- Rear half of a toy robot's right forearm and fist. The forearm swivels by hand on the upper arm and carries a plug-in dart launcher of 25 g.
- Datum: elbow centre on the seam with the front half; u outward, z up (mm).
- Upper arm: 12 mm journal ending in a 15.2 flange 4.6 below the elbow; its axis leans inward 38° from upright. A 12 × 2 O-ring lies above the flange and should be squeezed lightly. A lug of 9.4 radius at the flange, 8 wide and pointing forward at rest, must stop at 60° of swivel, turned inward.
- Launcher: 7.3 peg, 6 long, entering at u 23.3, z −8, along an axis that rises outward by 21°. A 7 × 1.5 O-ring, 3.15 inside the mouth, grips it.
- Loading a dart pushes with 5.5 N, 15 from the mouth.
- Front half: spigots 4.6 × 1.2 round screw holes for 2.3 × 8 at (u, z) 10.5, −8.5 and 15.5, −33.
- 100,000 a year.

Both joints are round and both lie on the seam, so each half needs only half of every bearing and groove. They draw straight out of an injection mould, with no side cores, and closing the halves traps the flange and the O-rings.

At the elbow a block with a 12.3 mm bore ends 1.7 mm above the flange. The 2 mm ring is squeezed by 0.3 mm there and gives the friction that holds a pose. A rib beside the flange meets the lug at 60 degrees.

The launcher's socket is 7.54 mm wide, with a 9.7 mm groove. The ring's 1.5 mm cord has 1.2 mm, a squeeze of a fifth. Loading a dart puts 5.5 N × 15 mm = 83 N mm on the peg, so the socket is a block tied to the wall.

The shell is ABS, 1.8 mm thick, and fist, thumb and cuff are moulded with it. Two places would be too thick for that wall, and would sink: the socket's block, about 5 mm if it were solid, and the finger pad, 3.8 mm over a flat room. So the block has a slot sunk from the outer face, through the cuff: 1.6 mm wide, 9 mm long across the peg, 1.2 mm from the block's inner end, and with its floor curved to stay 1.8 mm off the ring's groove. Sunk from the seam, it would cut away the bore and the groove that hold the peg. The hollow under the finger pad goes 2 mm deeper than the rest of the fist's, which leaves 1.8 mm there too. The block still carries the peg, as its bore stays whole: 83 N mm over 5 mm is only 17 N. The two screws sit in deep wells that open on this side, behind the arm.

CAD program (build123d, mm):

```python
"""Right forearm back. It is drawn as a left one, with u along +x, and then mirrored: in the result outward is -x, and the robot's back is toward +y."""

import math
from bisect import bisect
from functools import cache
from itertools import accumulate
from build123d import *

FRONT, SIDE, TOP = Plane.XZ, Plane.YZ, Plane.XY
WALL = 1.8
DRAFT = 1
PIN_DRAFT = 0.75
SKIN_DRAFT = 1.5
REACH = 60  # further than any shell is deep
WELL_D = 5
PILOT_D, PILOT_DEPTH, CLEAR_D, TUBE_D, BOSS_D, SPIGOT_D, SPIGOT, SEAT = 1.9, 17, 2.5, 7.4, 4.9, 4.6, 1.2, 2.8
SHOULDER_TILT = 8
STUB_LEAN = 30
ELBOW_SWING = 60
MOUNT = (23.3, -8)
MOUNT_TILT = 21
STUB_LUG_R = 9.4
STUB_FLANGE_R = 7.6
STUB_FLANGE = (-6.4, -4.6)
STUB_JOURNAL_R = 6
FOREARM = ((-48, 15, 20, 3, 3, 2, 2), (-45, 12, 23, 8, 8, 2.2, 2.2), (-38, 9, 26, 13, 13, 2.4, 2.4), (-28, 4, 27, 16, 16, 2.6, 2.6), (-18, -5.5, 26, 16, 16, 2.8, 2.8),
           (-8, -8.5, 23.5, 15.5, 15.5, 2.8, 2.8), (3, -9, 19, 14.5, 14.5, 2.8, 2.8), (16, -6, 11, 11, 11, 2.6, 2.6))
CUFF = [(2, -2), (14.5, 9), (21, -3), (23.5, -14), (12, -18.5), (6, -12)]
THUMB, THUMB_HALF = [(-9.3, -21), (-6.3, -17.8), (5, -17.3), (11, -21.5), (8, -25.3), (-8.3, -28.3)], 12
FINGERS, FINGERS_HALF = [(-5.5, -29.8), (12, -25.5), (18, -41.5), (1, -48.5), (-5.5, -45), (-9, -33)], 8.5
FINGER_PAD, KNUCKLE = [(-5, -32), (11, -28), (13, -37), (-2.5, -39.5)], (-0.5, -43)
FOREARM_SCREWS = [(10.5, -8.5), (15.5, -33)]
MOUNT_D, MOUNT_PEG, MOUNT_RING_X, MOUNT_GROOVE_D = 7.3, -6, -3.15, 9.7  # an O-ring 7 x 1.5, squeezed by a fifth, grips the peg
FRICTION_GAP = 1.7  # for the greased 2 mm O-ring that holds the elbow


def sin(degrees):
    return math.sin(math.radians(degrees))


def cos(degrees):
    return math.cos(math.radians(degrees))


def tan(degrees):
    return math.tan(math.radians(degrees))


def polar(radius, degrees, about=(0, 0)):
    return about[0] + radius * cos(degrees), about[1] + radius * sin(degrees)


def rectangle(u0, u1, v0, v1, r=0):
    return [(u0, v0, r), (u1, v0, r), (u1, v1, r), (u0, v1, r)]


def inward(outline, inset):
    """Each corner (u, v, radius) of an outline that is moved in by inset, as one point or as the three of its arc."""
    points = [Vector(*p[:2]) for p in outline]
    hand = math.copysign(1, sum(a.cross(b).Z for a, b in zip(points, points[1:] + points[:1])))
    corners = []
    for k, p in enumerate(points):
        come, go = (p - points[k - 1]).normalized(), (points[(k + 1) % len(points)] - p).normalized()
        p = p + Vector(0, 0, hand).cross(come + go) * (inset / (1 + come.dot(go)))
        if len(outline[k]) < 3 or not outline[k][2]:
            corners.append([p])
            continue
        radius, half = max(outline[k][2] - inset * math.copysign(1, hand * come.cross(go).Z), 0.2), come.get_angle(go) / 2
        corners.append([p - come * radius * tan(half), p + (go - come).normalized() * radius * (1 / cos(half) - 1), p + go * radius * tan(half)])
    return corners


def ring(plane, outline, w, inset=0):
    """The outline as a wire at the height w, or draped over a surface if w is a function of u and v."""
    lift = lambda p: plane.from_local_coords((p.X, p.Y, w(p.X, p.Y) if callable(w) else w))
    corners, edges = inward(outline, inset), []
    for corner, following in zip(corners, corners[1:] + corners[:1]):
        if len(corner) == 3:
            edges.append(Edge.make_spline([lift(p) for p in corner]) if callable(w) else Edge.make_three_point_arc(*map(lift, corner)))
        a, b = corner[-1], following[0]
        edges.append(Edge.make_spline([lift(a + (b - a) * k / 4) for k in range(5)], parameters=[0, 1, 2, 3, 4]) if callable(w) else Edge.make_line(lift(a), lift(b)))
    return Wire(edges)


def tiers(plane, outline, *levels):
    """A solid through the outline at each (w, inset)."""
    return Solid.make_loft([ring(plane, outline, w, inset) for w, inset in levels], ruled=True)


def pad(plane, outline, root, tip, inset=0, bevel=0, draft=DRAFT):
    """The outline at the height root, narrowing toward tip, where its edge may be bevelled."""
    drop = math.copysign(bevel, tip - root)
    levels = [(root, inset), (tip - drop, inset + abs(tip - drop - root) * tan(draft))]
    return tiers(plane, outline, *levels, *[(tip, levels[1][1] + bevel)] * bool(bevel))


def rib(plane, outline, root, tip, inset=0, draft=PIN_DRAFT):
    """The outline at the height tip, widening toward root."""
    return tiers(plane, outline, (root, inset - abs(tip - root) * tan(draft)), (tip, inset))


def post(plane, at, d, root, tip, draft=PIN_DRAFT):
    """A round post or core pin, d across at its tip."""
    length, base = abs(tip - root), Plane(plane.from_local_coords((*at, root)), x_dir=plane.x_dir, z_dir=plane.z_dir * math.copysign(1, tip - root))
    return Solid.make_cone(d / 2 + length * tan(draft), d / 2, length, base) if draft else Solid.make_cylinder(d / 2, length, base)


def turned(plane, profile, at=(0, 0), side=1):
    """A profile of (radius, w) revolved about the plane's normal through at; it is closed along the axis unless it ends where it began."""
    points = profile[:-1] if profile[0] == profile[-1] else [(0, profile[0][1])] * bool(profile[0][0]) + profile + [(0, profile[-1][1])] * bool(profile[-1][0])
    face = Face(Wire.make_polygon([plane.from_local_coords((at[0] + r, at[1], side * w)) for r, w in points]))
    return Solid.revolve(face, 360, Axis(plane.from_local_coords((*at, 0)), plane.z_dir))


def cut(*tools):
    add(list(tools), mode=Mode.SUBTRACT)


def keep(plane, side):
    """Trims the piece at the parting."""
    add(pad(plane, rectangle(-400, 400, -400, 400), 0, 400 * side, draft=0), mode=Mode.INTERSECT)


def between(rows, run, s):
    k = min(max(bisect(run, s), 1), len(rows) - 1)
    t = (s - run[k - 1]) / (run[k] - run[k - 1])
    return tuple(a + (b - a) * t for a, b in zip(rows[k - 1], rows[k]))


def lengths(rows):
    return [0, *accumulate(math.hypot(b[0] - a[0], max(abs(q - p) for p, q in zip(a[1:5], b[1:5]))) for a, b in zip(rows, rows[1:]))]


@cache
def stations(rows, inset):
    """Close rows on curves that pass through the given ones without overshoot, moved in by inset square to each curve."""
    run = lengths(rows)
    steps = [b - a for a, b in zip(run, run[1:])]
    rates = [[(q - p) / h for p, q in zip(a, b)] for a, b, h in zip(rows, rows[1:], steps)]
    slopes = [rates[0], *([2 * p * q / (p + q) if p * q > 0 else 0 for p, q in zip(a, b)] for a, b in zip(rates, rates[1:])), rates[-1]]
    fine = [tuple((1 + 2 * t) * (1 - t) ** 2 * a + t * (1 - t) ** 2 * h * p + t * t * (3 - 2 * t) * b + t * t * (t - 1) * h * q for a, b, p, q in zip(rows[k], rows[k + 1], slopes[k], slopes[k + 1]))
            for k, h in enumerate(steps) for t in (i / 12 for i in range(12))] + [rows[-1]]
    if not inset:
        return fine
    first, last = fine[0][0], fine[-1][0]
    places = [first + inset + (r[0] - first) * (1 - 2 * inset / (last - first)) for r in fine]
    columns = []
    for i, out in ((1, -1), (2, 1), (3, 1), (4, 1)):
        curve = []
        for a, r, b in zip(fine[:1] + fine, fine, fine[1:] + fine[-1:]):
            along, rise = b[0] - a[0], out * (b[i] - a[i])
            curve.append((r[0] + inset * rise / math.hypot(along, rise), out * r[i] - inset * along / math.hypot(along, rise)))
        found = [[p[1] + (q[1] - p[1]) * (v - p[0]) / (q[0] - p[0]) for p, q in zip(curve, curve[1:]) if min(p[0], q[0]) <= v < max(p[0], q[0])] or [min(curve[0], curve[-1], key=lambda p: abs(p[0] - v))[1]] for v in places]
        columns.append([out * (min if inset > 0 else max)(sizes) for sizes in found])
    return [(v, *sizes, *r[5:]) for v, r, *sizes in zip(places, fine, *columns)]


def arch(fine, run, s, side, inset):
    """The half section at s along the rows as (u, w) points; it starts a little past the parting, and leans in by the draft."""
    (v, u0, u1, *sizes), a, b = (between(fine, run, s + d) for d in (0, -1, 1))
    steep = min(math.hypot(1, max(abs(b[1] - a[1]), abs(b[2] - a[2])) / max(b[0] - a[0], 0.01)), 4)
    start, half, power = 0.8 + inset / 10, (u1 - u0) / 2, 2 / sizes[2 + (side < 0)]
    high = sizes[side < 0] + start
    lean = min(tan(SKIN_DRAFT) * steep * high, half / 2)
    turns = [(sin(k) ** power if 0 < k < 180 else 0, math.copysign(abs(cos(k)) ** power, cos(k))) for k in range(181)]
    return v, [((u0 + u1) / 2 + (half - lean * rise) * across, high * rise * (1 + sum(sizes[4:]) * across) - start) for rise, across in turns], lean / high


def spaced(points, count):
    run = [0, *accumulate(math.dist(a, b) for a, b in zip(points, points[1:]))]
    return [between(points, run, run[-1] * k / count) for k in range(count + 1)], run[-1] / count


@cache
def lofted(rows, side, inset):
    fine = stations(rows, inset)
    run, wires = lengths(fine), []
    count = min(max(round(lengths(rows)[-1] / 4.5), 10), 32)
    for k in range(count + 1):
        if side:
            v, points, lean = arch(fine, run, run[-1] * k / count, side, inset)
            points, step = spaced(points, 14)
            points = [Vector(u, v, side * w) for u, w in points]
            ways = [Vector(-lean, 0, way * side).normalized() * step for way in (1, -1)]
            wires.append(Wire([Edge.make_spline(points, ways, parameters=list(range(15)), scale=False), Edge.make_line(points[-1], points[0])]))
        else:
            loop = []
            for way in (1, -1):
                v, points, lean = arch(fine, run, run[-1] * k / count, way, inset)
                loop += [Vector(u, v, way * w) for u, w in spaced([(points[0][0], 0), *(p for p in points if p[1] > 0.3), (points[-1][0], 0)], 14)[0][::way][:-1]]
            wires.append(Wire([Edge.make_spline(loop[21:] + loop[:21], periodic=True, parameters=list(range(29)))]))
    return Solid.make_loft(wires)


def skin(rows, plane, side, inset=0):
    """The smooth body through the rows: its half on that side of the plane, or all of it for side 0."""
    return lofted(rows, side, inset).moved(plane.location)


def depth(rows, side, inset=0):
    """How far the skin stands from the parting, as a function of u and v."""
    fine = stations(rows, inset)
    run, places = lengths(fine), [r[0] for r in fine]

    def at(u, v):
        if not places[0] < v < places[-1]:
            return 0
        points = arch(fine, run, between([(s,) for s in run], places, v)[0], side, inset)[1][::-1]
        return max(between(points, [p[0] for p in points], u)[1], 0) if points[0][0] < u < points[-1][0] else 0
    return at


def panel(rows, plane, side, outline, proud, bevel=1):
    """A raised panel with a bevelled edge; a negative proud gives the cutter of a sunk one."""
    low, high = depth(rows, side, max(-proud, 0)), depth(rows, side, min(-proud, 0))
    levels = [(-4 * side, 0), (lambda u, v: side * (low(u, v) - 1), 0), (lambda u, v: side * (high(u, v) + 1), bevel * math.copysign(1.6, proud)), (REACH * side, bevel * math.copysign(1.6, proud))]
    return tiers(plane, outline, *levels) & skin(rows, plane, side, -proud) if proud > 0 else tiers(plane, outline, *levels) - skin(rows, plane, side, -proud)


def columns(plane, spots, side, wells):
    """The columns that stand in a half shell: tubes for the screws' heads, or bosses for their threads."""
    return [post(plane, spot, TUBE_D if wells else BOSS_D, side * REACH, -3 * side) for spot in spots]


def well(plane, spot, side, meet=0):
    steps = [(SPIGOT_D / 2 + 0.1, meet - 1), (SPIGOT_D / 2 + 0.1, meet + SPIGOT), (CLEAR_D / 2, meet + SPIGOT), (CLEAR_D / 2, meet + SEAT), (WELL_D / 2, meet + SEAT)]
    return turned(plane, steps + [(WELL_D / 2 + REACH * tan(0.6), meet + REACH)], spot, side)


def pilot(plane, spot, mouth, floor):
    way = math.copysign(1, floor - mouth)
    deep = min(abs(floor - mouth), PILOT_DEPTH)
    return turned(plane, [(PILOT_D / 2 + 0.6, way * mouth - 0.3), (PILOT_D / 2, way * mouth + 0.3), (PILOT_D / 2 - deep * tan(0.55), way * mouth + deep)], spot, way)


def fasten(plane, spots, side, wells, room):
    """Finishes the columns: a well in each tube, or a spigot and a pilot hole down to the wall of the room in each boss."""
    if wells:
        return cut(*[well(plane, spot, side) for spot in spots])
    walls = [max((point - plane.origin).dot(plane.z_dir) * side for point, _ in room.find_intersection_points(Axis(plane.from_local_coords((*spot, 0)), plane.z_dir))) for spot in spots]
    add([post(plane, spot, SPIGOT_D, side * 0.5, -side * SPIGOT, 1.5) for spot in spots])
    cut(*[pilot(plane, spot, -side * SPIGOT, side * (wall - 0.6)) for spot, wall in zip(spots, walls)])


STUB_LUG_HALF = (STUB_FLANGE_R + 0.5) * sin(90 - ELBOW_SWING)
ELBOW_LEAN = STUB_LEAN + SHOULDER_TILT
MOUNT_FRAME = Pos(MOUNT[0], 0, MOUNT[1]) * Rot(0, -MOUNT_TILT, 0)


def at_elbow(shape):
    return shape.moved(Rot(0, -ELBOW_LEAN, 0))


@cache
def forearm_form(side, inset=0):
    body = skin(FOREARM, FRONT, side, inset) & pad(FRONT, [polar(40, ELBOW_LEAN), polar(-40, ELBOW_LEAN), (-30, -60), (40, -60)], -2 * side, 30 * side, inset, draft=0.7)
    fist = [pad(FRONT, outline, -(0.5 + inset) * side, (half - inset) * side, inset, bevel=bevel - inset / 2) for outline, half, bevel in ((THUMB, THUMB_HALF, 2), (FINGERS, FINGERS_HALF, 1.3))]
    return body.fuse(*fist)


def forearm_notches():
    """Holes on the seam: the elbow's bearing, and the socket that the launcher is pushed into."""
    r, groove = MOUNT_D / 2 + 0.12, MOUNT_GROOVE_D / 2
    socket = [(r, MOUNT_PEG - 1), (r, MOUNT_RING_X - 0.95), (groove, MOUNT_RING_X - 0.9), (groove, MOUNT_RING_X + 0.9), (r, MOUNT_RING_X + 0.95), (r, 3)]
    return [at_elbow(post(TOP, (0, 0), 2 * STUB_JOURNAL_R + 0.3, -4, 3, 0)), turned(SIDE, socket).moved(MOUNT_FRAME)]


def forearm_hollows(side):
    """They keep thick places from sinking: a slot behind the socket's groove, sunk from the outer face, and a deeper room under the finger pad."""
    start, floor_d = MOUNT_RING_X - 2.1 + 1.2, MOUNT_GROOVE_D + 2 * WALL
    slot = rib(FRONT, rectangle(start, start + 1.6, -4.5, 4.5), 30 * side, 4 * side, draft=0.5).cut(post(SIDE, (0, 0), floor_d, -8, 3, 0))
    return [slot.moved(MOUNT_FRAME), pad(FRONT, FINGER_PAD, (FINGERS_HALF - WALL - 1) * side, (FINGERS_HALF + 2 - WALL) * side, WALL, bevel=0.5)]


@cache
def forearm_half(side):
    room = forearm_form(side, WALL)
    stop = rectangle(STUB_LUG_HALF, STUB_LUG_HALF + 2.4, STUB_FLANGE[0], -1) if side > 0 else rectangle(-STUB_LUG_R - 1.1, -STUB_FLANGE_R - 0.5, STUB_FLANGE[0], -1)
    stands = columns(FRONT, FOREARM_SCREWS, side, side < 0) + [at_elbow(rib(FRONT, outline, 30 * side, tip, draft=0.5)) for outline, tip in ((rectangle(-8.5, 8.5, STUB_FLANGE[1] + FRICTION_GAP, 1), -3 * side), (stop, 6.9 if side > 0 else 3))]
    stands += [rib(FRONT, rectangle(MOUNT_RING_X - 2.1, 3, -6.2, 6.2), 30 * side, -3 * side, draft=0.5).moved(MOUNT_FRAME)]
    with BuildPart() as forearm:
        add(forearm_form(side))
        add(panel(FOREARM, FRONT, side, CUFF, 0.7, 0.7))
        add([pad(FRONT, FINGER_PAD, (FINGERS_HALF - 1.5) * side, (FINGERS_HALF + 2) * side, bevel=1.4), turned(FRONT, [(4, 6), (3.9, FINGERS_HALF + 0.6), (3.3, FINGERS_HALF + 1.2), (2.3, FINGERS_HALF + 1.2), (2, FINGERS_HALF + 0.6)], KNUCKLE, side)])
        cut(room.cut(*stands))
        keep(FRONT, side)
        cut(*forearm_notches(), *forearm_hollows(side))
        fasten(FRONT, FOREARM_SCREWS, side, side < 0, room)
    return forearm.part


part = forearm_half(-1)

with BuildPart() as mirrored:
    add(part)
    mirror(about=Plane.YZ, mode=Mode.REPLACE)

result = mirrored.part
```
